This piece joins a square filter tray to a round fan in a cabinet wall, and carries the fan. Sizes are in mm from the centre, z from the tray toward the fan.

- Tray, z 0: 290 square. Corner lugs stand within x and y 138 to 145, up to z 3.5. Clip recesses are open beyond y ±139.8, within x ±94.5. Latch openings lie at x ±139 to 143, y ±74, 11 wide. Neither may leak air. Eight 3.5 mm tapping screws enter at (±135.5, ±50) and (±50, ±135.5), up to z 7.
- Fan, z 12: inlet 270 across, four M5 threads on a 208.6 square, eight 4.5 mm locating holes at (±128, ±74) and (±74, ±128).

Allow 56 N for the fan, acting at z 50. Everything must pass a 292 square hole. Flame class V0; 20,000 a year.

What is asked for is a 12 mm long duct that bears weight and closes the tray's openings. One injection moulding in PC-ABS V0 does this. Every feature faces front or rear, so the mould needs no slides. At 288 mm square it has 2 mm a side in the hole.

- **Duct:** inside the 3 mm walls, the corners slope from the square rim toward the 270 mm mouth.
- **Rim:** at top and bottom it steps in to 140.3 mm. A straight rim, 141 to 144 mm out, would lie over the open clip recesses and leak.
- **Pockets:** there are eight, with 3 mm floors. Four of these floors close the latch openings. A peg in each pocket stands 2 mm proud and enters a locating hole of the fan.
- **Fixing:** eight 7 mm bosses are cored 9 mm deep for the tapping screws. The top pair feels about 56 N x 0.05 m / 0.27 m = 10 N. Four 5.5 mm holes pass the M5 screws.

The model, in CadQuery:

```python
"""Carrier."""

from math import cos, radians, tan
import cadquery as cq

DRAFT = 1
CATCH_Y = 74
TRAY = 291
LUG = 7
CLIP_ROOTS = (44, 94)
CLIP_Y = 143.1
CLIP_ROOM = 2.8
CARRIER, CARRIER_D, CARRIER_WALL, CARRIER_FLAT, CARRIER_CORNER = 288, 12, 3, 162, 2.5
POCKET_W, POCKET_X, PEG_X = 10, 123, 128
MOUTH, TIE_X, TIE_Y = 270, 135.5, 50
BOLT_R = 147.5
RECESS_H = 2 * (TRAY / 2 - CLIP_Y + CLIP_ROOM)
CLIP_SPAN = 2 * CLIP_ROOTS[-1] + 2
LUG_ROOM = 2 * LUG + 1.5


def turn(angle):
    """A turn about the middle of the carrier."""
    return cq.Location((0, 0, 0), (0, 0, 1), angle)


def pairs(x, y):
    """Eight places: two on each side of a square."""
    return [turn(side) * cq.Location((x, way * y, 0)) for side in range(0, 360, 90) for way in (1, -1)]


def copies(shape, places):
    """The shape at each of the places."""
    return cq.Workplane("XY").newObject([shape.moved(place) for place in places])


def cone(bottom, top, height, z=0):
    """An upright cone that stands at height z."""
    return cq.Solid.makeCone(bottom, top, height, cq.Vector(0, 0, z), cq.Vector(0, 0, 1))


def carrier_corners(drop):
    """What the four sloping corners take off the carrier, lowered by drop."""
    knee, tip = (CARRIER + CARRIER_FLAT) / 2 * cos(radians(45)), CARRIER * cos(radians(45))
    wedge = (
        cq.Workplane("XZ")
        .polyline([(knee, CARRIER_D - drop), (tip, CARRIER_CORNER - drop), (tip, CARRIER_D)])
        .close()
        .extrude(CARRIER_FLAT / 2, both=True)
    )
    return copies(wedge.val(), [turn(corner) for corner in range(45, 360, 90)])


def carrier_room():
    """The hollow that leads the air from the square tray to the round mouth."""
    inside, deep = CARRIER - 2 * CARRIER_WALL, CARRIER_D - CARRIER_WALL
    outline = (
        cq.Sketch()
        .rect(inside, inside)
        .rarray(TRAY, TRAY, 2, 2)
        .rect(LUG_ROOM + 2 * CARRIER_WALL, LUG_ROOM + 2 * CARRIER_WALL, mode="s")
        .reset()
        .push([(0, -TRAY / 2), (0, TRAY / 2)])
        .rect(CLIP_SPAN + 2 * CARRIER_WALL, RECESS_H + 2 * CARRIER_WALL, mode="s")
        .reset()
        .push(pairs(CARRIER / 2, CATCH_Y))
        .rect(CARRIER - 2 * POCKET_X + 5, POCKET_W + 5, mode="s")
        .reset()
    )
    ties = pairs(TIE_X, TIE_Y)
    return (
        cq.Workplane("XY")
        .placeSketch(outline)
        .extrude(deep, taper=DRAFT)
        .cut(carrier_corners(CARRIER_WALL))
        .cut(copies(cone(3.5, 3.7, deep), ties))
        .union(copies(cone(1.45, 1.35, deep), ties))
    )


outline = (
    cq.Sketch()
    .rect(CARRIER, CARRIER)
    .rarray(TRAY, TRAY, 2, 2)  # room for the tray's lugs
    .rect(LUG_ROOM, LUG_ROOM, mode="s")
    .reset()
    .push([(0, -TRAY / 2), (0, TRAY / 2)])  # the rim steps in at the tray's clip recesses
    .rect(CLIP_SPAN, RECESS_H, mode="s")
    .reset()
)
carrier = (
    cq.Workplane("XY")
    .placeSketch(outline)
    .extrude(CARRIER_D, taper=DRAFT)
    .cut(carrier_corners(0))
    .cut(carrier_room())
)

slope = tan(radians(DRAFT))
pocket_l, widening = CARRIER - 2 * POCKET_X, 2 * CARRIER_D * slope
pocket = (
    cq.Workplane("XY", origin=(0, 0, CARRIER_WALL))
    .rect(pocket_l, POCKET_W)
    .workplane(offset=CARRIER_D)
    .rect(pocket_l + widening, POCKET_W + widening)
    .loft()
)
carrier = carrier.cut(copies(pocket.val(), pairs(CARRIER / 2, CATCH_Y)))

# pegs that locate the fan
peg = cone(1.9, 1.7, CARRIER_D - CARRIER_WALL + 2, CARRIER_WALL)
carrier = carrier.union(copies(peg, pairs(PEG_X, CATCH_Y)))

top = CARRIER_D - CARRIER_WALL
mouth = cone(MOUTH / 2, MOUTH / 2 + CARRIER_WALL * slope, CARRIER_WALL, top)
bolt = cone(2.75, 2.75 + CARRIER_WALL * slope, CARRIER_WALL, top)
bolt_places = [turn(corner) * cq.Location((BOLT_R, 0, 0)) for corner in range(45, 360, 90)]
carrier = carrier.cut(cq.Workplane(obj=mouth)).cut(copies(bolt, bolt_places))

result = carrier
```
